- An electric actuator raises a robot's cleaning head. This part joins the actuator's rod to the head.
- Datum: the flat steel top of the head, under the rod's vertical axis.
- Rod end: an eye 6 mm thick and 12 mm across for a 6 mm pin. The 12 mm rod begins 24 mm above the pin.
- With the rod fully out, the pin's centre is 26 mm above the head. The head must then follow the floor 6 mm up and 6 mm down.
- When the rod draws in, it must carry the head.
- Pull: 200 N, 300 N peak.
- Splashed dirty water. Two heads per robot, 6,000 a year.
- No welding.

The float and the lift can share one feature: an upright slot. The pin's centre can lie from 20 to 32 mm above the head, which gives 6 mm each way. As the rod draws in, the pin meets the slot's top and takes the head along.

The part is an angle of 3.04 mm S355, laser cut, bent once, tumbled and zinc plated. It stands beside the eye with 0.15 mm between them. The slot is 6.2 mm wide. The upright ends at 41 mm, so the thick part of the rod stays 3 mm clear when the pin is at the foot of the slot.

Two M4 screws, 16 mm apart, hold the foot 23 mm from the rod's axis. Their line is the weakest section: 300 × 23.15 / (21 × 3.04² / 6) = 215 MPa, against a yield of 355. The foot is 30 mm wide for that reason.

The model, in build123d:

```python
"""Lift lug. The origin lies on the head's top, in the upright's face beside the eye; the rod's axis is at x = -3.15, y = 0."""

import math
from build123d import *

THICK = 3.04
LUG_H = 32
HEAD_FLOAT = 6
UP = (0, 0, 1)


def tan(angle):
    return math.tan(math.radians(angle))


def seat(at, way, x=None):
    """A place at a point, with its z axis along way; a screw's head faces that way."""
    return Plane(at, x_dir=x, z_dir=way).location


def on(bases, places):
    return [base * place for base in bases for place in places]


def grid(x, y, z, way=UP):
    """Places at the corners of a rectangle, or at the ends of a line if one size is 0."""
    return [seat((u, v, z), way) for u in sorted({-x / 2, x / 2}) for v in sorted({-y / 2, y / 2})]


def rod(place, d, z0, z1, draft=0):
    """A round bar along a place's z axis, d across at z0, which narrows by draft toward z1."""
    start = Plane(place * Location((0, 0, z0), (0 if z1 > z0 else 180, 0, 0)))
    length = abs(z1 - z0)
    return Solid.make_cone(d / 2, d / 2 - length * tan(draft), length, start) if draft else Solid.make_cylinder(d / 2, length, start)


def holes(places, d, depth=12):
    """Holes along the screws at those places."""
    return [rod(place, d, 0.5, -depth) for place in places]


def outline(points):
    """A face through (x, y) corners; a third number rounds that corner."""
    face = Face(Wire.make_polygon([p[:2] for p in points]))
    for x, y, r in (p for p in points if len(p) == 3):
        face = face.fillet_2d(r, [face.vertices().sort_by_distance((x, y, 0))[0]])
    return face


def mirrored(half):
    """The corners of a symmetric outline, from those of its half at +x."""
    return [*half, *[(-p[0], *p[1:]) for p in reversed(half)]]


def prism(plane, points, z0, z1):
    """An outline on a plane, drawn out from z0 to z1 along its normal."""
    return Solid.extrude(plane.offset(z0) * outline(points), plane.z_dir * (z1 - z0))


def folded(plane, points, t, z0, z1):
    """Sheet bent at right angles through points on one of its faces; the metal lies to the left of the way."""
    ways = [(Vector(*b) - Vector(*a)).normalized() for a, b in zip(points, points[1:])]
    near, far = [], []
    for point, before, after in zip(points, [None, *ways], [*ways, None]):
        left = sum((Vector(-w.Y, w.X) for w in (before, after) if w is not None), Vector()) * t
        radii = ([], []) if before is None or after is None else ([2 * t], [t]) if before.cross(after).Z > 0 else ([t], [2 * t])
        near.append((*point, *radii[0]))
        far.append((point[0] + left.X, point[1] + left.Y, *radii[1]))
    return prism(plane, near + far[::-1], z0, z1)


LUG_SCREWS = on([Pos(20, 0)], grid(0, 16, THICK))
slot = 2 * HEAD_FLOAT

with BuildPart() as part:
    add(folded(Plane.XZ, [(0, LUG_H + 9), (0, 0), (28, 0)], THICK, -15, 15))
    add(prism(Plane.YZ, mirrored([(15, -1), (15, 16), (8, LUG_H + 9, 6)]), -1, 40), mode=Mode.INTERSECT)
    with BuildSketch(Plane.YZ):
        with Locations((0, LUG_H - slot / 2)):
            SlotCenterToCenter(slot, 6.2, rotation=90) if slot else Circle(3.1)
    extrude(amount=THICK, mode=Mode.SUBTRACT)
    add(holes(LUG_SCREWS, 4.5), mode=Mode.SUBTRACT)

result = part.part
```
